Both arms of a toy robot wear a large armour cap over the shoulder, so 120,000 are needed a year. With the shoulder axis at the robot's middle as datum (x outward, z up), each cap rests on the arm's 41 mm drum, whose top at x 80, z 20.5 has a hole over a captive M2.5 nut at z 18 and two 3.7 mm holes 5.6 mm before and behind it, open down to z 16.4. The cap turns with the arm through about 100 degrees beside the chest wall at x 57, and has to stay on when a child pulls it with 70 N.

This is a big, light shell that gets grabbed, so I mould it in ABS with 2 mm walls.

An 8.4 mm post reaches from the crown down to the drum. A machine screw goes down a well in the crown and clamps a 1.8 mm floor at the post's foot. Under a straight pull of 70 N that floor shears at about 70/(π × 5 × 1.8) = 2.5 MPa. A pull up on the outer rim, 35 mm from the screw, is far worse: with the post alone, the cap would pry on the edge of the post's foot, only 4.2 mm from the screw, which would then have to hold 70 × (35 + 4.2)/4.2 = 650 N. That is 23 MPa in the floor, about all that ABS bears in shear. On the front or rear rim, 27 mm from the screw, the same pull would still make 520 N. So two ribs run across the inside, one on each side of the screw: 1.6 mm thick at x 62, and 1.2 mm thick at x 88, where the drum's outer end rounds off. Their lower edges follow the drum with 0.1 mm of play to 12 mm before and behind the middle. Pulled at the outer rim, the cap pries 18 mm from the screw, which holds 70 × (35 + 18)/18 = 206 N; at the front or rear rim it pries 12 mm from it, and the screw holds 70 × (27 + 12)/12 = 228 N. The worst pull is on the edge toward the chest, 19.5 mm from the screw: the cap pries on the rib 8 mm beyond it, the screw holds 70 × (19.5 + 8)/8 = 241 N, and the floor shears at 8.5 MPa. One screw alone would let the cap spin, so two 3.4 mm pegs beside the post reach about 2 mm into the drum.

The side toward the chest is open and ends at x 60.5, square to the axis. The 3.5 mm gap to the chest therefore stays the same all through the swing.

Front and rear are mirror images, so one moulding fits either arm. The fin on top and the ribs along the flanks stiffen the shell and follow the mould's opening direction.

The model, in CadQuery:

```python
"""Shoulder armour."""

import math
import cadquery as cq

WALL = 2
DRAFT = 0.7
SKIN, MIDDLE, ROOM = 0, -WALL / 2, -WALL
WELL_D = 5.7
TUBE_D = 8.4
FLOOR = 1.8
ARM_X = 80
DRUM_D = 41
ARMOUR_EDGE, ARMOUR_BASE = 60.5, -22
NUT_Y = 18
ARMOUR_PEGS = (-5.6, 5.6)


def rect(x0, y0, x1, y1, r=0):
    """An outline is a list of corners (x, y) or (x, y, radius)."""
    return [(x0, y0, r), (x1, y0, r), (x1, y1, r), (x0, y1, r)]


def corners(outline, grow=0, flowing=False):
    """The outline moved out by grow: start, apex, end and weight of each corner's arc. A flowing outline curves from the middle of each side to the next."""
    if sum(a[0] * b[1] - b[0] * a[1] for a, b in zip(outline, outline[1:] + outline[:1])) < 0:
        outline = outline[::-1]
    spots, found = [cq.Vector(p[0], p[1], 0) for p in outline], []
    for k, spot in enumerate(spots):
        before, after = (spot - spots[k - 1]).normalized(), (spots[(k + 1) % len(spots)] - spot).normalized()
        turn = math.atan2(before.cross(after).z, before.dot(after))
        apex = spot + (before + after).normalized().cross(cq.Vector(0, 0, 1)) * (grow / math.cos(turn / 2))
        radius = outline[k][2] if len(outline[k]) > 2 else 0
        reach = max(radius + (grow if turn > 0 else -grow), 0.2) * math.tan(abs(turn) / 2) if radius else 0
        found.append((apex - before * reach, apex, apex + after * reach, math.cos(turn / 2)))
    if flowing:
        apexes = [c[1] for c in found]
        return [((apexes[k - 1] + p) * 0.5, p, (p + apexes[(k + 1) % len(apexes)]) * 0.5, 1) for k, p in enumerate(apexes)]
    return found


def contour(outline, z=0, grow=0):
    arcs, up, edges = corners(outline, grow), cq.Vector(0, 0, z), []
    for (start, apex, end, weight), (onward, *_) in zip(arcs, arcs[1:] + arcs[:1]):
        if (end - start).Length > 1e-6:
            middle = ((start + end) * 0.5 + apex * weight) * (1 / (1 + weight))
            edges.append(cq.Edge.makeThreePointArc(start + up, middle + up, end + up))
        edges.append(cq.Edge.makeLine(end + up, onward + up))
    return cq.Wire.assembleEdges(edges)


def block(outline, z0, z1, grow=0, draft=DRAFT):
    """The outline at z0, drawn to z1; it narrows on the way, or widens if the draft is negative."""
    return cq.Solid.makeLoft([contour(outline, z0, grow), contour(outline, z1, grow - abs(z1 - z0) * math.tan(math.radians(draft)))], True)


def pin(x, y, d, z0, z1, draft=DRAFT):
    """A round pin of diameter d at z0, drawn to z1."""
    base, height = cq.Plane((x, y, z0), xDir=(0.6, 0.8, 0), normal=(0, 0, z1 - z0)), abs(z1 - z0)
    if not draft:
        return cq.Solid.makeCylinder(d / 2, height).moved(cq.Location(base))
    return cq.Solid.makeCone(d / 2, d / 2 - height * math.tan(math.radians(draft)), height).moved(cq.Location(base))


def patch(grid, weight=1):
    """A Bezier face on three ribs of four poles each; weight is that of the middle rib."""
    low, high = [cq.Edge.makeBezier([rib[level] for rib in grid]) for level in (0, 3)]
    face = cq.Face.makeRuledSurface(low, high)
    surface = face._geomAdaptor()
    surface.IncreaseDegree(2, 3)
    for i, rib in enumerate(grid, 1):
        for j, pole in enumerate(rib, 1):
            surface.SetPole(i, j, pole.toPnt(), weight if i == 2 else 1)
    return face.trim(0, 1, 0, 1)


def cushion(outline, crown, height, full, grow=0, flowing=False, z=0):
    """A half shell's body. It rises from the outline with draft and curves over into a flat crown, which is a box (x0, y0, x1, y1).
    full is 0.55 for an elliptic section and 0.9 for a boxy one."""
    tall, plain = height + grow, corners(outline, 0, flowing)
    xs, ys = [p[0] for p in outline], [p[1] for p in outline]

    def shrink(p):
        return cq.Vector(
            crown[0] + (p.x - min(xs)) * (crown[2] - crown[0]) / (max(xs) - min(xs)),
            crown[1] + (p.y - min(ys)) * (crown[3] - crown[1]) / (max(ys) - min(ys)),
            0,
        )

    top = [[shrink(p) for p in arc[:3]] for arc in plain]
    foot, flank = corners(outline, grow, flowing), corners(outline, grow - full * tall * math.tan(math.radians(1)), flowing)
    base, shoulder, roof = cq.Vector(0, 0, z), cq.Vector(0, 0, z + full * tall), cq.Vector(0, 0, z + tall)
    ribs = [
        [[f[i] + base, s[i] + shoulder, t[i] + (s[i] - t[i]) * full + roof, t[i] + roof] for i in range(3)]
        for f, s, t in zip(foot, flank, top)
    ]
    faces = []
    for k, corner in enumerate(ribs):
        faces.append(patch(corner, plain[k][3]))
        if not flowing:
            start, end = corner[2], ribs[(k + 1) % len(ribs)][0]
            faces.append(patch([start, [(a + b) * 0.5 for a, b in zip(start, end)], end]))
    lids = [
        cq.Face.makeFromWires(cq.Wire.assembleEdges([pick(face.Edges(), key=lambda e: e.Center().z) for face in faces]))
        for pick in (min, max)
    ]
    return cq.Solid.makeSolid(cq.Shell.makeShell(faces + lids))


ARMOUR = [(20, -27.5), (96, -27.5), (117.5, -13), (117.5, 13), (96, 27.5), (20, 27.5)]
ARMOUR_RIM = [(40, ARMOUR_BASE + 2), (83, ARMOUR_BASE + 2), (92, -13), (118, -1.5)]
FIN = [(2, 63, 110, 18, 6), (22, 72, 98.5, 11.5, 4.5), (33.5, 82.5, 86.5, 2.6, 1.5)]  # height, inner and outer end, half width at the ridge and at the ends
ARMOUR_RIB = [(69, 25.2), (84, 24), (98, 20.6), (97, 18.6), (84, 21.4), (82, 21.7), (86, 13), (82, 13), (78, 22.1), (69, 22.8)]
ARMOUR_SEAT = DRUM_D / 2 + FLOOR
ARMOUR_RESTS, REST_Y, REST_PLAY = [(62, 1.6), (88, 1.2)], 12, 0.1  # place and thickness of the ribs over the drum, their reach before and behind, and their play


def armour_skin(grow=SKIN):
    return cushion(ARMOUR, (45, -2, 70, 2), 46, 0.68, grow, flowing=True, z=ARMOUR_BASE)


def armour_fin(grow):
    rings = [[(x0, -end, end / 3), (84, -half, half / 3), (x1, -end, end / 3), (x1, end, end / 3), (84, half, half / 3), (x0, end, end / 3)] for _, x0, x1, half, end in FIN]
    return cq.Solid.makeLoft([contour(rings[0], FIN[0][0], 1.2 * grow), contour(rings[1], FIN[1][0] + grow / 2, grow), contour(rings[2], FIN[2][0] + 1.8 * grow)])


def armour_underside(rise=0):
    """All that lies under the rim."""
    profile = [(x, z + rise) for x, z in ARMOUR_RIM] + [(160, ARMOUR_RIM[-1][1] + rise), (160, -60), (0, -60), (0, ARMOUR_RIM[0][1] + rise)]
    return cq.Workplane("XZ", origin=(0, 70, 0)).polyline(profile).close().extrude(140).val()


def armour_tools():
    """The open side toward the chest, and the screw's well."""
    return [block(rect(0, -70, ARMOUR_EDGE, 70), ARMOUR_BASE + 2, 40, draft=-0.55), pin(ARM_X, 0, WELL_D, ARMOUR_SEAT, 40, -1)]


def armour_rests():
    """Ribs across the inside, which follow the drum. When the rim is pulled, the cap pries on them, far from the screw."""
    r, place = DRUM_D / 2, cq.Location(cq.Plane((ARM_X, 0, 0), xDir=(0, 1, 0), normal=(1, 0, 0)))
    drum = [pin(0, 0, DRUM_D + 2 * REST_PLAY, 0, -25, 1), cushion(rect(-r, -r, r, r, r - 0.3), (-6, -6, 6, 6), 14, 0.6, REST_PLAY)]  # its inner half and its rounded outer one
    return [block(rect(x - t / 2, -REST_Y, x + t / 2, REST_Y), 12, 40, -0.08, -0.55).cut(*[half.moved(place) for half in drum]) for x, t in ARMOUR_RESTS]


def make_shoulder_armour():
    armour = cq.Workplane(obj=armour_skin()).union(armour_fin(SKIN))

    bands = [block(rect(50, -40, ARMOUR_EDGE + 7, 40), ARMOUR_BASE, 40), armour_underside(5).cut(block(rect(0, -80, 84, 80), ARMOUR_BASE - 40, 40, draft=-0.55))]
    raised = armour_skin(0.7)
    for band in bands:
        armour = armour.union(band.intersect(raised))

    raised = armour_skin(1)
    for s in (1, -1):  # a rib along each flank, with a branch up to the fin
        rib = block([(x, s * y) for x, y in ARMOUR_RIB], ARMOUR_BASE, 40, draft=0.55)
        armour = armour.union(rib.intersect(raised))

    armour = armour.cut(armour_skin(ROOM)).cut(armour_fin(ROOM))

    post = pin(ARM_X, 0, TUBE_D, DRUM_D / 2, 40, -1).fuse(*[pin(ARM_X, y, 3.4, NUT_Y - 0.4, 40, -0.55) for y in ARMOUR_PEGS])  # its pegs keep it from turning
    middle = armour_skin(MIDDLE).fuse(armour_fin(MIDDLE))
    for shape in [post, *armour_rests()]:
        armour = armour.union(shape.intersect(middle))

    for tool in [armour_underside(), *armour_tools(), pin(ARM_X, 0, 2.8, 10, 30, 0)]:
        armour = armour.cut(tool)
    return armour


result = make_shoulder_armour()
```
